This bracket ties a chip conveyor to the lathe it serves; there is one on each side. The conveyor's weight lies on cross rails, so the bracket only keeps it in place. Lengths count from the discharge end, widths from the conveyor's middle, heights from the rails.

- Conveyor side: an upright flat face at 249.5 mm, from 652 to 708 mm long and 100 to 168 mm high, with two M8 threads at 672 mm, 119 and 149 mm high.
- Lathe side: a lug whose face lies across the conveyor at 720 mm. Two M16 bolts pass through it at 274 mm, also 119 and 149 mm high. The conveyor is pushed against this face from the discharge end.
- The bolts must not lift the conveyor off its rails if the heights differ by up to 2 mm.
- A jam against the lathe can pull one bracket off its lug with 1.6 kN.
- Emulsion, indoors.
- Yearly need: 400.

Two faces at right angles have to be joined, so an angle folded once from 4 mm S235 does it. One leg lies on the conveyor with two 9 mm holes. The other seats on the lug at 720 mm and reaches out to 298 mm.

The M16 bolts get 20 mm holes. Their 2 mm of play all round lets the conveyor settle on its rails before the bolts are tightened. At full play the heads, 24 mm across flats, would not bear on the far side of a hole, so 30 mm washers go under them. A height of 68 mm leaves 9 mm of steel above and below these holes. They begin only 6.5 mm from the bend, which would pull them out of round, so they are drilled after folding.

The pull acts 22.5 mm from the middle of the first leg: 1,600 x 22.5 over 68 x 4²/6 = 181 mm³ gives 199 MPa. That is below the 235 of S235, without counting the clamping under the M16 heads.

Both pairs of holes are symmetrical in height, so one piece fits either side.

The part in CadQuery (millimetres):

```python
"""Mount bracket. Angle by which the machine tool holds the conveyor. Origin: on the conveyor's upright face, midway between
the M8 threads: 672 mm from the discharge end and 134 mm above the rails. x points outward, y away from the discharge end."""

import cadquery as cq

CLEAR = {4: 4.5, 5: 5.5, 6: 6.6, 8: 9, 10: 11, 12: 13.5}  # clearance holes
WIDTH = 451
STOUT = 4
CORNER_R = 3  # of sheet corners that hands meet
SIDE_X = WIDTH / 2
BLOCK_Y1 = 716
BLOCK_DEPTH = 24
MOUNT_H = 68
MOUNT_BOLT_Y, MOUNT_PITCH, BRACKET_X, BRACKET_HOLE_X, BRACKET_HOLE, BRACKET_LEG = 672, 30, 298, 274, 20, 62

seat, y = SIDE_X + BLOCK_DEPTH, BLOCK_Y1 - MOUNT_BOLT_Y + STOUT / 2
top = y + STOUT / 2
bend = 2 * STOUT  # outside radius; the inside radius is one thickness

part = (
    cq.Workplane("XY")
    .moveTo(0, y - BRACKET_LEG)
    .lineTo(0, top - bend)
    .tangentArcPoint((bend, top), relative=False)
    .lineTo(BRACKET_X - seat, top)
    .lineTo(BRACKET_X - seat, top - STOUT)
    .lineTo(bend, top - STOUT)
    .tangentArcPoint((STOUT, top - bend), relative=False)
    .lineTo(STOUT, y - BRACKET_LEG)
    .close()
    .extrude(MOUNT_H / 2, both=True)
    .edges("|Y")
    .edges(">X")
    .fillet(CORNER_R)
)

bolt_holes = cq.Workplane("YZ").rarray(1, MOUNT_PITCH, 1, 2).circle(CLEAR[8] / 2).extrude(STOUT)
bracket_holes = (
    cq.Workplane("XZ", origin=(BRACKET_HOLE_X - seat, 0, 0))
    .rarray(1, MOUNT_PITCH, 1, 2)
    .circle(BRACKET_HOLE / 2)
    .extrude(-(top + STOUT))
)

result = part.cut(bolt_holes).cut(bracket_holes)
```
